This part keeps the eye of a light pump rod on its pin, at both ends of the rod. The pin is 0.8 mm thick and stands 0.84 mm above the eye's top face, which is 2.6 mm across with a 0.9 mm hole; the eye must turn freely while the crank runs at 400 rpm, and the load along the pin is under 0.1 N, even with the box tipped. The rod has to come off for service without damage to the pin. With two in each box, the yearly need is 24.

The load is tiny, so the choice turns on room and service. There is too little pin above the eye for a cross hole and a split pin, and riveting the end would spoil the pin when the rod comes off. A plain ring, held with shellac, lets go when warmed.

It is 0.6 mm thick. With 0.05 mm of play over the eye, the pin still shows by 0.19 mm, so I can see that the ring is fully home. At 2 mm across, it covers the rim of the 0.9 mm hole by 0.55 mm all round and stays inside the eye's own outline. The bore is 0.85 mm, which leaves a film of shellac round the pin. Small lead-ins break the outer edges. It is turned and drilled from C360 brass rod in one chucking.

The model, in CadQuery:

```python
"""Pump collar."""

import cadquery as cq

SEAM = 0.05
PUMP_PIN_D = 0.8
PUMP_COLLAR_D = 2
PUMP_COLLAR_H = 0.6
LEAD = 0.1

d = PUMP_PIN_D + SEAM

# A collar about Z, with a lead-in at each end.
result = (
    cq.Workplane("XY")
    .circle(PUMP_COLLAR_D / 2)
    .circle(d / 2)
    .extrude(PUMP_COLLAR_H)
    .edges("%CIRCLE")
    .edges(cq.selectors.RadiusNthSelector(-1))
    .chamfer(LEAD)
)
```
